- Carries one limit switch and lets it be shifted along a rod.
- Datum: the rod's axis; x along the rod, y to the back, z up.
- Rod: M3, with a 17 mm nut on each side to move and clamp the block.
- Fixed bridge behind: front face at y = 19 mm, 6 mm thick, edges at z = -16.5 and 6. The block must not turn on the rod.
- Cam: its face passes at y = 26, from z = 12 to 17.5.
- Switch: 12.8 x 6.5 x 5.8 mm, lying flat, roller to the back, two M1.6 screws 6.5 mm apart along x. It opens with its screws 12.0 mm from the cam and bottoms at 11.5; this varies by up to 2 mm and must be set. Its terminals look forward.
- Covers at z = ±25.
- Fingers will push on the block when turning the nuts.
- 200 a year, two per product.

Acetal slides on the rod and bridge without grease and insulates the switch. At 200 a year I mill it.

The body is 7.5 mm thick between the nuts, with a hole reamed to 3.05 mm. At the back a fork grips the bridge's edges with 0.04 mm of play, so the block can't turn and a finger's push goes into the bridge instead of bending the rod.

The deck lies at z = 12, which puts the roller at the cam's mid-height. A ledge widens it to 12.5 mm for the switch. Two slots, centred 14.3 mm behind the rod, hold the screws 11.7 mm from the cam and let the switch slide 2 mm each way. Below the 4 mm deck an opening takes a nut plate, since M1.6 threads in plastic would soon strip.

An upstand in front, 2.5 mm thick and rising to z = 22, shields two of the three terminals.

CAD program (build123d, mm):

```python
"""Switch block. The origin is on the rod's axis, midway between the nuts; here x points to the back, y up and z along the rod.

BRIDGE_Y, CARRIER_Y (the cam's face) and ROD_Y are depths from the product's open front.
"""

from collections import namedtuple
from build123d import *

BRIDGE_Y, BRIDGE_T, BRIDGE_Z = 52, 6, (-16.5, 6)
CARRIER_Y = 59
ROD_Y = 33
BLOCK_T = 7.5
BLOCK_NOSE, BLOCK_BACK, BLOCK_TOP, BLOCK_FOOT, BLOCK_BROW, BLOCK_CHIN = 6, BRIDGE_Y - ROD_Y - 0.05, 12, -19, 10, -13
GUARD_AT, GUARD_TOP, BLOCK_R = (2, 4.5), 22, 2.5  # the upstand in front of the switch's terminals
LEDGE_L, LEDGE_FRONT, LEDGE_H, DECK_T = 5, 9.5, 8, 4
NUT_WAY_AT, NUT_WAY_H = (7, 20.5), 6  # the opening under the deck, for the nut plate
FORK_L, FORK_LIP, FORK_PLAY, FORK_LEAD = BRIDGE_T, 4, 0.04, 0.4  # the fork takes a finger's push off the rod
FORK_END = BLOCK_BACK + FORK_L
SWITCH_PITCH = 6.5
SWITCH_PRESSED = 11.7  # from its holes to the cam, for a switch that opens at 12.0 and bottoms at 11.5
SWITCH_SET, SLOT_W = 2, 2  # slots take up the scatter of that point: each switch is slid to its cam until it opens, then 0.3 further, and clamped
SWITCH_Y = CARRIER_Y - SWITCH_PRESSED
LEAD_IN = 0.3
PY = (0, 1, 0)
PZ = (0, 0, 1)
NZ = (0, 0, -1)
PITCH = {1.6: 0.35, 2: 0.4, 2.5: 0.45, 3: 0.5, 4: 0.7}
CBORE_D = 6
SLIP = 0.05
Holes = namedtuple("Holes", "kind d depth face at blind head", defaults=(False, 0))


def pilot_of(holes):
    """Diameter and depth of the drilled hole under a thread or a reamed hole."""
    if holes.kind == "tap":
        return round(holes.d - PITCH[holes.d], 2), holes.depth + 3 * PITCH[holes.d]
    return round(holes.d - 0.2, 1), holes.depth + 1


def mouth_of(holes):
    """Width of a hole's countersink or lead-in, if it has one."""
    return holes.head or (holes.d + 2 * LEAD_IN) * (holes.kind == "ream")


def hole_shape(holes):
    r, deep = holes.d / 2, holes.depth
    wall = [(r, 0), (r, -deep), (0, -deep)]
    if holes.kind == "counterbore":
        wall[:1] = [(CBORE_D / 2, 0), (CBORE_D / 2, -holes.head), (r, -holes.head)]
    elif mouth_of(holes):
        wall[:1] = [(mouth_of(holes) / 2, 0), (r, r - mouth_of(holes) / 2)]
    if holes.blind:
        d, end = pilot_of(holes)
        wall[-1:] = [(d / 2, -deep), (d / 2, -end), (0, -end - 0.3 * d)]
    return turned([(0, 0.1), (wall[0][0], 0.1), *wall])


def turned(outline):
    with BuildPart() as part:
        with BuildSketch(Plane.XZ):
            Polygon(*outline, align=None)
        revolve(axis=Axis.Z)
    return part.part


def seats(holes, lift=0):
    """A place at the mouth of each hole, lifted along it, with z pointing out."""
    return [Plane(Vector(at) + Vector(holes.face) * lift, z_dir=holes.face).location for at in holes.at]


def cut_holes(table):
    for holes in table.values():
        shape = hole_shape(holes)
        with Locations(*seats(holes)):
            add(shape, mode=Mode.SUBTRACT)


BLOCK_HOLES = dict(rod=Holes("ream", 3 + SLIP, BLOCK_T, NZ, [(0, 0, -BLOCK_T / 2)]))
FORK_Z = BRIDGE_Z[0] - FORK_PLAY / 2, BRIDGE_Z[1] + FORK_PLAY / 2


def block_outline():
    heel, (front, back) = BRIDGE_Z[0] - FORK_LIP, GUARD_AT
    roots = (back, BLOCK_TOP), (front, BLOCK_BROW)
    with BuildSketch() as outline:
        Polygon((-BLOCK_NOSE, BLOCK_CHIN), (BLOCK_NOSE, BLOCK_FOOT), (FORK_END, heel), (FORK_END, BLOCK_TOP), roots[0], (back, GUARD_TOP), (front, GUARD_TOP), roots[1], (-BLOCK_NOSE, BLOCK_BROW), align=None)
        fillet([outline.vertices().sort_by_distance(at)[0] for at in roots], BLOCK_R)
    return outline.sketch


def block_ledge():
    with BuildSketch() as ledge:
        with Locations((FORK_END, BLOCK_TOP)):
            Rectangle(FORK_END - LEDGE_FRONT, LEDGE_H, align=(Align.MAX, Align.MAX))
    return ledge.sketch


def nut_way():
    front, back = NUT_WAY_AT
    with BuildSketch() as way:
        with Locations((front, BLOCK_TOP - DECK_T)):
            RectangleRounded(back - front, NUT_WAY_H, BLOCK_R, align=(Align.MIN, Align.MAX))
    return way.sketch


def block_seat(shift):
    """The place of a block's switch, with y towards the cam and z out of the deck."""
    return Plane((SWITCH_Y - ROD_Y, BLOCK_TOP, -LEDGE_L / 2 - shift), x_dir=PZ, z_dir=PY).location


def switch_slots():
    with BuildSketch() as slots:
        with GridLocations(SWITCH_PITCH, 1, 2, 1):
            SlotCenterToCenter(2 * SWITCH_SET, SLOT_W, rotation=90)
    return slots.sketch


def fork_gap():
    low, high = FORK_Z
    with BuildSketch() as gap:
        Polygon((BLOCK_BACK, low), (FORK_END - FORK_LEAD, low), (FORK_END, low - FORK_LEAD), (FORK_END, high + FORK_LEAD), (FORK_END - FORK_LEAD, high), (BLOCK_BACK, high), align=None)
    return gap.sketch


shift = 0

reach = BLOCK_T / 2 + LEDGE_L + shift
with BuildPart() as block:
    extrude(block_outline(), amount=BLOCK_T / 2, both=True)
    extrude(block_ledge(), amount=-reach)
    extrude(fork_gap(), amount=reach, both=True, mode=Mode.SUBTRACT)  # it straddles the bridge, so it can't turn on the rod
    extrude(nut_way(), amount=reach, both=True, mode=Mode.SUBTRACT)
    extrude(block_seat(shift) * switch_slots(), amount=-DECK_T, mode=Mode.SUBTRACT)
    with Locations((BLOCK_BACK, 0, -shift)):
        Box(FORK_L, BLOCK_TOP, BLOCK_T + shift, align=Align.MIN, mode=Mode.SUBTRACT)  # leaves the upper lip only from the body's middle to the ledge's end
    cut_holes(BLOCK_HOLES)

result = block.part
```
